Weatherproof body for a zoom camera that tilts beside a robot's head. The datum is the tilt axis and the body's face toward the head.

- Head side: a hub with a 26 mm pilot and a 44 mm flange sits inside the wall, held by four M3 screws from the head's side on a 35 mm circle, at 45°. A fixed bearing housing is only 1 mm away, so no head may stand proud.
- A 4 mm stop pin is pressed in 22 mm in front of the axis.
- A front plate begins 90 mm ahead of the axis and a back plate 27 mm behind it. Each has a gasket of 1 mm, squeezed to 0.8 mm, and is screwed to the body.
- Inside: a camera 50 mm wide, 60 high and 80 long, its optical axis 53 mm out and 3 mm above the tilt axis, its underside 28 mm below its own axis. Two 15 mm lamps sit 49 mm above the tilt axis, 28.5 and 68.5 mm out.
- An M6 vent goes in the outer wall.
- 120 a year, and as many mirrored.

Between its two plates the body is the same section all along, so I extrude it in 6063 and saw it to 115.4 mm. A die is cheap, and a section that is symmetrical left to right serves the mirrored body too.

The section is 97 mm wide and 126 high, with walls of 4 mm. The hollow takes the camera with the two lamps above it, and the round top sheds rain. Three ribs run along the inside, one at the top and one in each lower corner. They are there for the plates' M3 screws, whose threads are tapped 8.5 mm deep into both ends.

Milling adds the rest. The wall toward the head gets the 26 mm bore for the hub and the pressed hole for the stop pin. The hub's screws are countersunk, because only 1 mm is free there, and 4 mm of wall is enough for their heads. The vent's hole goes through the opposite wall.

The part in CadQuery (millimetres):

```python
"""Right pod body. The tilt axis is y = z = 0, with the front at -y; x = 0 is the middle of the width, and the face toward the head is at x = -48.5."""

import math
import cadquery as cq

PITCH = {3: 0.5, 4: 0.7, 5: 0.8, 6: 1, 8: 1.25}
CORE = {3: 2.5, 4: 3.3, 5: 4.2, 6: 5, 8: 6.8}
CLEAR = {3: 3.4, 4: 4.5, 5: 5.5, 6: 6.6, 8: 9}
PRESS = 0.02  # comes off the hole of a dowel pin
GASKET_GAP = 0.8
POD_BORE = 26
TILT_STOP_R = 22
TILT_PIN = (4, 8)
POD_W = 97
POD_LOW = -45
POD_HIGH = 81
POD_WALL = 4
POD_FRONT, POD_BACK, FACE_T, POD_BACK_T = -98, 32, 8, 5
POD_Y = (POD_FRONT + FACE_T + GASKET_GAP, POD_BACK - POD_BACK_T - GASKET_GAP)
POD_SCREWS = [(0, 68), (-42, -38.5), (42, -38.5)]
POD_VENT = (-33, 16)  # y, z in the outer wall
POD_HUB_PCD = 35


def ring(pcd, count, start=0, centre=(0, 0)):
    turns = [math.radians(start + k * 360 / count) for k in range(count)]
    return [(centre[0] + pcd / 2 * math.cos(a), centre[1] + pcd / 2 * math.sin(a)) for a in turns]


def tapped(body, plane, points, size, depth):
    """Blind threads, drilled two pitches deeper."""
    return (
        body.copyWorkplane(plane)
        .pushPoints(points)
        .cboreHole(CORE[size], size, depth, depth + 2 * PITCH[size])
    )


POD_HUB_SCREWS = ring(POD_HUB_PCD, 4, 45)
POD_LENGTH = POD_Y[1] - POD_Y[0]
ARCH_Z = POD_HIGH - POD_W / 2


def pod_arch():
    radius = POD_W / 2
    return (
        cq.Workplane("XZ", origin=(0, POD_Y[1], 0))
        .moveTo(-radius, ARCH_Z)
        .threePointArc((0, POD_HIGH), (radius, ARCH_Z))
        .lineTo(radius, POD_LOW)
        .lineTo(-radius, POD_LOW)
        .close()
        .extrude(POD_LENGTH)
        .edges("|Y and <Z")
        .fillet(6)
    )


def pod_room():
    """The hollow of the pod's section, between the ribs that take the screws."""
    radius = POD_W / 2 - POD_WALL
    low = POD_LOW + POD_WALL
    top_x, top_z = POD_SCREWS[0]
    rib_x, rib_z = POD_SCREWS[2][0] - 4.5, POD_SCREWS[2][1] + 4.5
    room = (
        cq.Workplane("XZ", origin=(0, POD_Y[1], 0))
        .moveTo(-radius, ARCH_Z)
        .threePointArc((0, ARCH_Z + radius), (radius, ARCH_Z))
        .lineTo(radius, rib_z)
        .lineTo(rib_x, rib_z)
        .lineTo(rib_x, low)
        .lineTo(-rib_x, low)
        .lineTo(-rib_x, rib_z)
        .lineTo(-radius, rib_z)
        .close()
        .extrude(POD_LENGTH)
    )
    rib = (
        cq.Workplane("XZ", origin=(0, POD_Y[1], 0))
        .center(top_x, top_z + 10)
        .slot2D(29, 9, 90)
        .extrude(POD_LENGTH)
    )
    # the round corners of the lower ribs
    room = (
        room.cut(rib)
        .edges("|Y")
        .edges(cq.selectors.BoxSelector((-rib_x - 1, POD_Y[0], rib_z - 1), (rib_x + 1, POD_Y[1], rib_z + 1)))
        .fillet(4.5)
    )
    # the corners where the ribs meet the walls
    return (
        room.edges("|Y")
        .filter(
            lambda e: e.Center().z > top_z + 1
            or e.Center().z < low + 1
            or (abs(e.Center().x) > radius - 0.5 and e.Center().z < 0)
        )
        .fillet(2)
    )


wall = -POD_W / 2
body = pod_arch().cut(pod_room())

# screws of the face and of the back
body = tapped(body, cq.Workplane("XZ", origin=(0, POD_Y[0], 0)), POD_SCREWS, 3, 8.5)
body = tapped(body, cq.Workplane("ZX", origin=(0, POD_Y[1], 0)), [(z, x) for x, z in POD_SCREWS], 3, 8.5)

# wall toward the head: bore, ISO 10642 screws of the hub, tilt stop pin
body = (
    body.copyWorkplane(cq.Workplane("ZY", origin=(wall, 0, 0)))
    .pushPoints([(0, 0)])
    .hole(POD_BORE, POD_WALL)
    .pushPoints([(z, y) for y, z in POD_HUB_SCREWS])
    .cskHole(CLEAR[3], 2 * 1.12 * 3, 90, POD_WALL)
    .pushPoints([(0, -TILT_STOP_R)])
    .hole(TILT_PIN[0] - PRESS, POD_WALL)
)

# vent in the outer wall
body = (
    body.copyWorkplane(cq.Workplane("YZ", origin=(-wall, 0, 0)))
    .pushPoints([POD_VENT])
    .hole(6, POD_WALL)
)

result = body
```
